A waterproof servo needs the middle section of its housing, round the motor, which gives off 3.1 W when stalled. Datum: middle of the lower end face, x toward the motor, z up.

- Outline 40.5 x 20 mm, corner radius 1 mm, length 17 mm.
- A rubber cord seals on each end face, in a band 0.4 to 1.35 mm inside the outline's straight sides. At the corners the band curves round the screws, 1.4 to 2.35 mm from their axes.
- Locating lips, 37.4 x 16.9 mm and 1 mm high, enter both ends, corners cut along x + y = 23.1. They have gaps 5.8 mm wide beside the motor's axis, at both sides and at the near end.
- Motor: 15 mm across, axis at x 10.55.
- Four 2 mm screws pass through at (±17.5, ±7.25).
- The lead's grommet needs a round-ended slot, 7 x 3 mm, in the far end wall, centred at z 2.7.
- Fresh water outside, down to 1 m; 100,000 a year.

The motor's heat decides the material: aluminium spreads 3.1 W round the whole case, which plastic cannot. Apart from the slot, the section is the same from end to end, so it is extruded in 6063-T6, sawn, faced for the seals and anodised against water.

The wall is 1.4 mm, just enough to back the sealing band, which ends 1.35 mm in. Three saddles, 5 mm wide, fit the gaps in the lips and come within 0.2 mm of the motor. Paste fills that gap. Because the saddles lie toward one end, the parted lips enter one way round only.

The screw channels are 2.5 mm across and open into the room, so the die needs no thin separate cores. Inner corners are rounded by 0.4 mm for the die. The slot leaves 1.2 mm of metal below it, so the lower sealing face stays unbroken.

The part in FreeCAD (millimetres):

```python
"""Middle case."""

import math
import FreeCAD as App
import Part
from FreeCAD import Vector

LENGTH, WIDTH, CORNER_R = 40.5, 20, 1
Z_TUBE = 4
Z_DECK = 21
MIDDLE_X = 2
MOTOR_X = MIDDLE_X + 8.55
TUBE_WALL, TUBE_CORNER, DIE_R = 1.4, 23.6, 0.4
SADDLE_W, SADDLE_GAP = 5, 0.2  # three saddles lead the motor's heat into the aluminium, through a film of paste
ROOM_L, ROOM_W = LENGTH - 2 * TUBE_WALL, WIDTH - 2 * TUBE_WALL
SCREW_INSET = 2.75
SCREW_PORT_D = 2.5
SLOT_W, SLOT_H, Z_WIRE = 7, 3, 6.7  # the grommet's slot, clear of the sealing face
MOTOR_D = 15


def upright_edges(shape):
    return [e for e in shape.Edges if abs(e.Vertexes[0].Z - e.Vertexes[-1].Z) > 0.01]


def room_outline():
    """The room's outline with sharp corners: cut off along x + y = TUBE_CORNER, and open to the screw channels."""
    x, y = ROOM_L / 2, ROOM_W / 2
    s, r = SADDLE_W / 2, MOTOR_D / 2 + SADDLE_GAP
    reach = math.sqrt(r**2 - s**2)  # from the motor's axis to the corners of a saddle

    # upper half: two points make a line, three an arc
    half = [
        [(MOTOR_X + reach, s), (x, s)],
        [(x, s), (x, TUBE_CORNER - x)],
        [(TUBE_CORNER - y, y), (MOTOR_X + s, y)],
        [(MOTOR_X + s, y), (MOTOR_X + s, reach)],
        [(MOTOR_X + s, reach), (MOTOR_X, r), (MOTOR_X - s, reach)],
        [(MOTOR_X - s, reach), (MOTOR_X - s, y)],
        [(MOTOR_X - s, y), (y - TUBE_CORNER, y)],
    ]

    # the screw channels, where their circles cross the cut-off corners
    screw_x, screw_y = LENGTH / 2 - SCREW_INSET, WIDTH / 2 - SCREW_INSET
    port_r = SCREW_PORT_D / 2
    past = (screw_x + screw_y - TUBE_CORNER) / 2
    h = math.sqrt(port_r**2 / 2 - past**2)
    far = port_r / math.sqrt(2)
    low = (screw_x - past + h, screw_y - past - h)
    high = (screw_x - past - h, screw_y - past + h)
    for i in (-1, 1):
        for points in (
            [(x, TUBE_CORNER - x), low],
            [low, (screw_x + far, screw_y + far), high],
            [high, (TUBE_CORNER - y, y)],
        ):
            half.append([(i * px, py) for px, py in points])

    edges = [
        Part.makeLine(Vector(-x, TUBE_CORNER - x, 0), Vector(-x, x - TUBE_CORNER, 0)),
        Part.Arc(
            Vector(MOTOR_X + reach, -s, 0), Vector(MOTOR_X + r, 0, 0), Vector(MOTOR_X + reach, s, 0)
        ).toShape(),
    ]
    for j in (-1, 1):
        for points in half:
            v = [Vector(px, j * py, 0) for px, py in points]
            edges.append(Part.makeLine(*v) if len(v) == 2 else Part.Arc(*v).toShape())
    return Part.Wire(Part.sortEdges(edges)[0])


def tube_section(height):
    """The extrusion: even walls, three saddles round the motor, and an open screw channel in each corner."""
    body = Part.makeBox(LENGTH, WIDTH, height, Vector(-LENGTH / 2, -WIDTH / 2, 0))
    body = body.makeFillet(CORNER_R, upright_edges(body))
    room = Part.Face(room_outline()).extrude(Vector(0, 0, height))
    room = room.makeFillet(DIE_R, upright_edges(room))
    return body.cut(room)


def slot_outline(x, z=0):
    """The grommet's slot, across the lead at x."""
    r = SLOT_H / 2
    y = SLOT_W / 2 - r
    return Part.Face(Part.Wire([
        Part.makeLine(Vector(x, -y, z - r), Vector(x, y, z - r)),
        Part.Arc(Vector(x, y, z - r), Vector(x, y + r, z), Vector(x, y, z + r)).toShape(),
        Part.makeLine(Vector(x, y, z + r), Vector(x, -y, z + r)),
        Part.Arc(Vector(x, -y, z + r), Vector(x, -y - r, z), Vector(x, -y, z - r)).toShape(),
    ]))


tube = tube_section(Z_DECK - Z_TUBE)
slot = slot_outline(-LENGTH / 2, z=Z_WIRE - Z_TUBE).extrude(Vector(TUBE_WALL, 0, 0))

result = tube.cut(slot)
Part.show(result)
```
